This is the part of a BNC plug that the user turns to lock it: a quarter turn, 0.28 N m at most. Depths are from its front face.

The jack's shell is 9.70 outside at most, and the standard wants a bore of 9.78–9.91. Two opposite studs, 2.0 across and 11.0 over both, have their loaded side at 4.33 to 4.63. The plug's body carries a gasket up to 11.3 across from 9.45 to 10.95, then a 12.7 flange, 0.5 thick. A wave spring 12.6 across fills 11.45 to 13.85 and pushes a washer rearward with 13.8 N, plus 11.5 N/mm. The washer's rim is 13.3 across and 0.5 thick, with an 11.8 hub behind; it must be held for good.

The nut turns on the body and slides 1.0 forward, until the washer stops against the body and takes any further pull. It must bear a 445 N pull, stay under 16 mm across and be light. 200,000 a year.

Closing the nut's own lip over the washer saves a snap ring and its groove, so I use C260 brass, which bears rolling. It is turned, knurled, milled and nickel plated. The lip is 0.4 thick and closes to 12.4, over 0.45 of the washer's rim.

Inside, the bore steps from 9.85 to 11.6, 12.8 and 13.35, all widening rearward. The step at 10.95 rests on the flange.

Two entry grooves lead into ramps 2.5 wide that end in detents 90 degrees on. A detent holds the nut 0.22 to 0.52 forward; the crest before it needs 0.80 at most, inside the 1.0 travel. The drop of about 0.3 keeps it locked.

The waist is 11.4, just over the studs, which saves mass. A 13.9 front ring bridges the grooves with 0.7 of wall. Beside the slots the waist keeps about 9.6 mm², or 46 MPa mean at 445 N. The lip takes the same pull from the washer: about 15 mm² at its root, or 30 MPa mean in shear. Bending is worse: if the washer bears only at the lip's edge, 0.475 in from the root, it makes about 240 MPa there. Half-hard C260 yields near 360 MPa and rolling should leave the lip about that hard, but rolled samples must be pulled to 445 N to prove it. A sunken diamond knurl at 14.5 gives grip.

The model, in FreeCAD:

```python
"""Coupling nut."""

import math

import FreeCAD as App
import Part
from FreeCAD import Vector

NUT_BORE = 9.85
GASKET_BACK = 8.15  # the gasket's front behind the reference plane; the jack's rim reaches 8.31 to 8.51 behind it, and squeezes the gasket by 11 to 24 %
PLANE = 1.3  # the reference plane, at the tips of the body's contact fingers, behind the nut's front face
GASKET_T = 1.5
FLANGE_T = 0.5
WAVE_HIGH = 2.4
RETAINER_T = 0.5
FLANGE_AT = PLANE + GASKET_BACK + GASKET_T
SPRING_AT = FLANGE_AT + FLANGE_T
RETAINER_AT = SPRING_AT + WAVE_HIGH
RING_D, RING_L, RING_CHAMFER = 13.9, 2.4, 0.45
MOUTH = 0.5  # chamfer of the bore
EDGE = 0.15  # broken edges
WAIST_D = 11.4
BAND_D, BAND_AT, BAND_CHAMFER = 14.1, 8.5, 0.3
KNURL_D, KNURL_FROM, KNURL_TO = 14.5, 9.5, 13.4  # DIN 82 RGV 1.0
KNURL_TEETH, KNURL_ROWS, KNURL_HELIX = 40, 4, 30
KNURL_DEEP, KNURL_RIDGE = 0.35, 0.1
KNURL_RISE = (KNURL_D - BAND_D) / 2
GASKET_ROOM_D, GASKET_ROOM_AT = 11.6, 9.3
SPRING_ROOM_D = 12.8  # guides the wave washer
LIP_SEAT_D, LIP_D, LIP_T, LIP_R = 13.35, 12.4, 0.4, 0.6  # rolled over the retaining washer
LIP_AT = RETAINER_AT + RETAINER_T
NUT_L = LIP_AT + LIP_T
OPEN_L = NUT_L + 0.3  # as turned, before the lip is rolled
SLOT_W, SLOT_TURN = 2.5, 90  # for the BNC jack's two studs, 2.0 across and 11.0 over both
GROOVE_AT = 5.0  # radius to the middle of an entry groove
RAMP_FROM, RAMP_TO, DETENT_AT = 4.8, 6.55, 6.1  # depths of the slot's middle line
SLOT_R = (NUT_BORE + WAIST_D) / 4  # the middle of the waist's wall
RING_FRONT = [(RING_D - 2 * RING_CHAMFER, 0), (RING_D, RING_CHAMFER)]
RING_REAR = [(RING_D, RING_L - EDGE), (RING_D - 2 * EDGE, RING_L), (WAIST_D, RING_L)]
BAND_FRONT = [
    (WAIST_D, BAND_AT), (BAND_D - 2 * BAND_CHAMFER, BAND_AT), (BAND_D, BAND_AT + BAND_CHAMFER),
    (BAND_D, KNURL_FROM - KNURL_RISE), (KNURL_D, KNURL_FROM)]
BAND_REAR = [(KNURL_D, KNURL_TO), (BAND_D, KNURL_TO + KNURL_RISE)]
NUT_INSIDE = [
    (NUT_BORE + 2 * MOUTH, 0), (NUT_BORE, MOUTH), (NUT_BORE, GASKET_ROOM_AT), (GASKET_ROOM_D, GASKET_ROOM_AT),
    (GASKET_ROOM_D, FLANGE_AT), (SPRING_ROOM_D, FLANGE_AT), (SPRING_ROOM_D, RETAINER_AT), (LIP_SEAT_D, RETAINER_AT)]
ROLLED_LIP = [(BAND_D, NUT_L), (LIP_D, NUT_L), (LIP_D, LIP_AT), (LIP_SEAT_D, LIP_AT)]
OPEN_LIP = [(BAND_D, OPEN_L), (LIP_SEAT_D, OPEN_L)]


def points(outline):
    return [Vector(d / 2, 0, -depth) for d, depth in outline]


def bayonet_slot():
    """The ramp for one stud, from its corner under the entry groove round to the detent at +X."""
    reach, rise = WAIST_D - NUT_BORE, RAMP_TO - RAMP_FROM
    inner, outer, r = SLOT_R - reach / 2, SLOT_R + reach / 2, SLOT_W / 2
    path = Part.makeHelix(rise * 360 / SLOT_TURN, rise, SLOT_R)
    profile = Part.makePolygon([
        Vector(inner, 0, -r), Vector(outer, 0, -r), Vector(outer, 0, r), Vector(inner, 0, r), Vector(inner, 0, -r)])
    ramp = Part.Wire(path).makePipeShell([profile], True, True)
    shift = 3  # degrees along the helix, so that both ends of the ramp lie inside the detent and the corner
    ramp.rotate(Vector(0, 0, 0), Vector(0, 0, 1), shift)
    ramp.translate(Vector(0, 0, rise * shift / SLOT_TURN - RAMP_TO))
    outline = [
        Part.Arc(Vector(inner, r, -DETENT_AT), Vector(inner, 0, -DETENT_AT + r), Vector(inner, -r, -DETENT_AT)),
        Part.LineSegment(Vector(inner, -r, -DETENT_AT), Vector(inner, -r, -RAMP_TO)),
        Part.Arc(Vector(inner, -r, -RAMP_TO), Vector(inner, 0, -RAMP_TO - r), Vector(inner, r, -RAMP_TO)),
        Part.LineSegment(Vector(inner, r, -RAMP_TO), Vector(inner, r, -DETENT_AT)),
    ]
    detent = Part.Face(Part.Wire([curve.toShape() for curve in outline])).extrude(Vector(reach, 0, 0))
    corner = Part.makeCylinder(r, reach, Vector(0, inner, -RAMP_FROM), Vector(0, 1, 0))
    return [ramp, detent, corner]


def knurl_pit():
    """One sunken pyramid of the knurl, at +X."""
    across = math.pi * KNURL_D / KNURL_TEETH / 2 - KNURL_RIDGE / 2
    along = across / math.tan(math.radians(KNURL_HELIX))
    top = KNURL_D / 2
    base = [Vector(top, across, 0), Vector(top, 0, along), Vector(top, -across, 0), Vector(top, 0, -along)]
    tip = Vector(top - KNURL_DEEP, 0, 0)
    outlines = [base] + [[base[i - 1], base[i], tip] for i in range(4)]
    faces = [Part.Face(Part.makePolygon(outline + outline[:1])) for outline in outlines]
    return Part.Solid(Part.Shell(faces))


rolled = True

lip = ROLLED_LIP if rolled else OPEN_LIP
section = points(RING_FRONT + RING_REAR + BAND_FRONT + BAND_REAR + lip + NUT_INSIDE[::-1])
nut = Part.Face(Part.makePolygon(section + section[:1])).revolve(Vector(0, 0, 0), Vector(0, 0, 1), 360)
if rolled:
    rear = min(nut.Faces, key=lambda face: face.CenterOfMass.z)
    rim = max(rear.Edges, key=lambda edge: edge.Length)
    nut = nut.makeFillet(LIP_R, [rim])

origin, axis = Vector(0, 0, 0), Vector(0, 0, 1)
groove = Part.makeCylinder(SLOT_W / 2, RAMP_FROM, Vector(-GROOVE_AT, 0, -RAMP_FROM))
grooves = [groove.rotated(origin, axis, angle) for angle in (-90, 90)]
nut = nut.cut(grooves)
slot = bayonet_slot()
for angle in (0, 180):
    for part in slot:
        nut = nut.cut(part.rotated(origin, axis, angle))

pit = knurl_pit()
for row in range(KNURL_ROWS + 1):
    depth = KNURL_FROM + row * (KNURL_TO - KNURL_FROM) / KNURL_ROWS
    sunk = pit.translated(Vector(0, 0, -depth))
    pits = [
        sunk.rotated(origin, axis, (row + 2 * tooth) * 180 / KNURL_TEETH)
        for tooth in range(KNURL_TEETH)
    ]
    nut = nut.cut(Part.makeCompound(pits))

result = nut
Part.show(result)
```
